Robot joints are held together by a ring of countersunk screws. A cover must go over them that keeps out splashes and dust, and that a dealer can move aside by hand and put back many times.

- Seat: a round aluminium neck, 148 mm across, with twenty M4 screw heads sunk 0.3 mm below its surface.
- The seat lies in a recess 14 mm wide between shoulders up to 152 mm across. Behind the widest, the arm's foot goes on widening, to 160 mm at the far edge of a cover moved clear of the screws. On two of an arm's three seats a thin sliding seal ring takes up the last 0.2 mm at one edge, and must not be pushed.
- The cover may stand up to 3 mm above the seat.
- It must stay tight with the joint's surface at 60 °C, and bear grease and the touch of hands.
- Three to an arm, 12,000 a year.

A closed elastic ring needs no clasp and leaves no gap, so the cover is a plain band, compression moulded in NBR, which stands grease.

Its grip comes from its size. The bore is moulded at 146.4 mm, 1.6 mm under the seat, a stretch of 1.1%. Rubber grows far more than aluminium: from 20 to 60 °C the band gains about 0.95 mm and the seat 0.14, so about 0.8 mm of the stretch remains. To pass the 152 mm shoulder it must stretch by under 4%, and to lie on the foot behind it, clear of the screws, by 9% at its wider edge, which hands can do.

The outside is moulded at 151 mm, which makes the band 2.3 mm thick, enough to lie flat over the screw heads and within the 3 mm allowed. It is 13.5 mm wide in the 14 mm recess, so its edge stops 0.3 mm short of the seal ring.

CAD program (build123d, mm):

```python
"""Shoulder band."""

from types import SimpleNamespace
from build123d import *

SLIDE_GAP = 1.2
BAND_GAP, BAND_STRETCH = 0.5, 1.6  # a band's bore is moulded so much under its seat, and still grips when the joint is warm


def seam_size(name, d, band, rubber, bore, wall, screw, length, count, edge):
    """A greased spigot in a neck, held by radial screws under a rubber band; z = 0 at the recess's edge on the seal ring's side, 0.5 mm beyond the band. The screws stand edge from the neck's end."""
    s = SimpleNamespace(**locals())
    s.neck_d, s.neck = d - 2 * rubber, band - SLIDE_GAP
    s.z_screw, s.z_tip = -SLIDE_GAP - edge, -band + 0.5
    s.angles = [(k + 0.5) * 360 / count for k in range(count)]
    return s


SHOULDER_SEAM = seam_size("Shoulder", d=151, band=14, rubber=1.5, bore=137, wall=8, screw=4, length=12, count=20, edge=7.4)


def half_section(points, blends=None):
    """blends gives some of the corners a radius."""
    with BuildSketch(Plane.XZ) as sketch:
        with BuildLine():
            Polyline(*points, close=True)
        make_face()
        for corner, radius in (blends or {}).items():
            fillet(sketch.vertices().sort_by_distance(corner)[0], radius)
    return sketch.sketch


def ring_section(bore, outside, z0, z1):
    return [(bore / 2, z0), (outside / 2, z0), (outside / 2, z1), (bore / 2, z1)]


def band_section(s):
    return ring_section(s.neck_d - BAND_STRETCH, s.d, -s.band, -BAND_GAP)


s = SHOULDER_SEAM
points = band_section(s)

with BuildPart() as piece:
    revolve(half_section(points), Axis.Z)

result = piece.part
```
